- Number needed: 400,000 a year, eight per motor starter.
- Presses a control wire of 0.75 to 2.5 mm², up to 2 mm across, onto a flat brass terminal inside a cabinet.
- Datum: the M4 screw's axis at the clamp's underside.
- Terminal plate: 8 mm wide (y ±4), 1.5 mm thick. The wire lies along x, beside the screw on the +y side.
- Above: a spring washer, 7 mm across, and the screw's head, tightened to 1.2 N·m, about 1.5 kN.
- The wire must not escape sideways, and the clamp must not turn with the screw, even on the thickest wire.

About 1.5 kN on a small plate, in large numbers, suits mild steel strip: 1 mm thick, formed in a progressive die and zinc plated against rust.

- The plate is 8.5 mm square, so it covers the terminal's width and the whole spring washer. Its 4.3 mm hole passes the M4 screw.
- One edge is turned down as a lip, with its inner face 4.95 mm from the screw's axis. Between lip and screw there is 4.95 - 2 = 2.95 mm, enough for a 2 mm wire, which can't slip out sideways.
- The lip reaches 3.5 mm below the plate. On a 2 mm wire it still covers the terminal's full 1.5 mm edge, which stops the clamp after about 15° of turn.
- The lip is 6 mm wide, narrower than the plate, and is bent with a 0.6 mm inside radius.

CAD program (FreeCAD, mm):

```python
"""Aux clamp."""

import math

import FreeCAD as App
import Part
from FreeCAD import Vector

CLOSE_HOLE = 4.3
CLAMP_T = 1
CLAMP_W = 8.5

y = CLAMP_W / 2 + 0.7 + CLAMP_T / 2

plate = Part.makeBox(CLAMP_W, CLAMP_W, CLAMP_T, Vector(-CLAMP_W / 2, -CLAMP_W / 2, 0))
corners = [e for e in plate.Edges if abs(e.BoundBox.ZLength - CLAMP_T) < 0.01]
plate = plate.makeFillet(0.6, corners)

# A strip of thickness CLAMP_T, with a bend of inside radius r
r = 0.6
inner = y - CLAMP_T / 2
outer = y + CLAMP_T / 2
bend = Vector(-3, inner - r, -r)
diagonal = Vector(0, math.sqrt(0.5), math.sqrt(0.5))

p1 = Vector(-3, 3, CLAMP_T)
p2 = Vector(-3, inner - r, CLAMP_T)
p3 = Vector(-3, outer, -r)
p4 = Vector(-3, outer, -3.5)
p5 = Vector(-3, inner, -3.5)
p6 = Vector(-3, inner, -r)
p7 = Vector(-3, inner - r, 0)
p8 = Vector(-3, 3, 0)

section = Part.Wire([
    Part.makeLine(p1, p2),
    Part.Arc(p2, bend + diagonal * (r + CLAMP_T), p3).toShape(),
    Part.makeLine(p3, p4),
    Part.makeLine(p4, p5),
    Part.makeLine(p5, p6),
    Part.Arc(p6, bend + diagonal * r, p7).toShape(),
    Part.makeLine(p7, p8),
    Part.makeLine(p8, p1),
])
strip = Part.Face(section).extrude(Vector(6, 0, 0))

hole = Part.makeCylinder(CLOSE_HOLE / 2, CLAMP_T + 2, Vector(0, 0, -1))
clamp = plate.fuse(strip).cut(hole).removeSplitter()

result = clamp
Part.show(result)
```
